- Guides a brake shoe down onto a turning disc, and serves as the fixed end stop for that disc.
- Datum: the disc's top face. A steel shelf 12.7 mm thick has its underside 26 mm up; the brake cylinder stands flat on its top.
- The shoe is 25 mm in diameter and slides in a bronze bush 25 × 28 × 20, which should sit as near the disc as possible.
- Braking drags the shoe sideways with up to 1 kN.
- A post on the disc, 18 mm thick and 20 mm high, swings against a rubber buffer ring, 52 × 35.5 × 12, that this part carries. An operator leaning on the handle presses it with about 2.2 kN.
- The buffer must not creep off downward, and must be replaceable.
- Glass dust about; 200 a year.

Both loads are sideways and close to the disc, so the part is a stiff tube hanging from the shelf. It is turned in S235, welded in from below, and bored for its bush afterwards, as the weld would pull a finished bore out of round.

It is 35.7 mm long: flush with the shelf's top, so the cylinder sits flat, and ending 3 mm above the disc. The bush fills the lower 20 mm and takes the drag near where it arises.

The tube is 36 mm outside and 28 mm inside. The buffer's 2.2 kN acts 15 mm below the shelf: 33 N m, or 11 MPa.

The 35.5 mm buffer grips the 36 mm tube. Below it a lip, 39 mm wide and 2 mm high, keeps it on, yet lets the rubber be stretched over it. The buffer then stands 5 to 17 mm above the disc, within the post's 20 mm. It is 12 mm high and has only 3 mm below the lip, so to change it the joint is taken apart and the shelf lifted off the disc.

CAD program (build123d, mm):

```python
"""Small guide. Its lip keeps the buffer on. z = 0 is the lip's lower face, 3 mm above the disc"""

from build123d import *

T13 = 12.7
SMALL_BRAKE = dict(bore=40, stages=3, side=54.5, ties=38, body=78, wide=58, reach=29, rod=12, out=7, thread=8, way=6, shoe=25, bush=28, guide=36, shelf=T13, shim=0, top=0, gap=26, port=(16, 10))
GUIDE_AIR = 3
LIP_D = 39
LIP_H = 2


def section(points):
    """Half section through (radius, z) points, to be revolved about z."""
    with BuildSketch(Plane.XZ) as half:
        Polygon(*points, align=None)
    return half.sketch


def stepped(outside, inside=(), start=0, edge=0.5):
    """Half section of a turned piece: outside and inside are (diameter, up to z) from start. Every outer corner is chamfered by edge."""
    def chain(steps):
        starts = [start] + [z for _, z in steps]
        return [Vector(d / 2, z) for (d, end), begin in zip(steps, starts) for z in (begin, end)]

    outline, points = chain(outside) + chain(inside or [(0, outside[-1][1])])[::-1], []
    for before, corner, after in zip(outline[-1:] + outline, outline, outline[1:] + outline[:1]):
        come, go = corner - before, after - corner
        size = min(edge, round(0.4 * min(come.length, go.length), 1))
        broken = corner.X > 0 and come.cross(go).Z > 0 and size > 0.1
        points += [corner - come.normalized() * size, corner + go.normalized() * size] if broken else [corner]
    return section([(p.X, p.Y) for p in points])


def guide_length(brake):
    return brake["gap"] + brake["shelf"] - GUIDE_AIR


def shoe_guide(brake, *lip):
    """Welded into the shelf from below, and flush with its top."""
    with BuildPart() as guide:
        revolve(stepped([*lip, (brake["guide"], guide_length(brake))], [(brake["bush"], guide_length(brake))]), Axis.Z)
    return guide.part


result = shoe_guide(SMALL_BRAKE, (LIP_D, LIP_H))
```
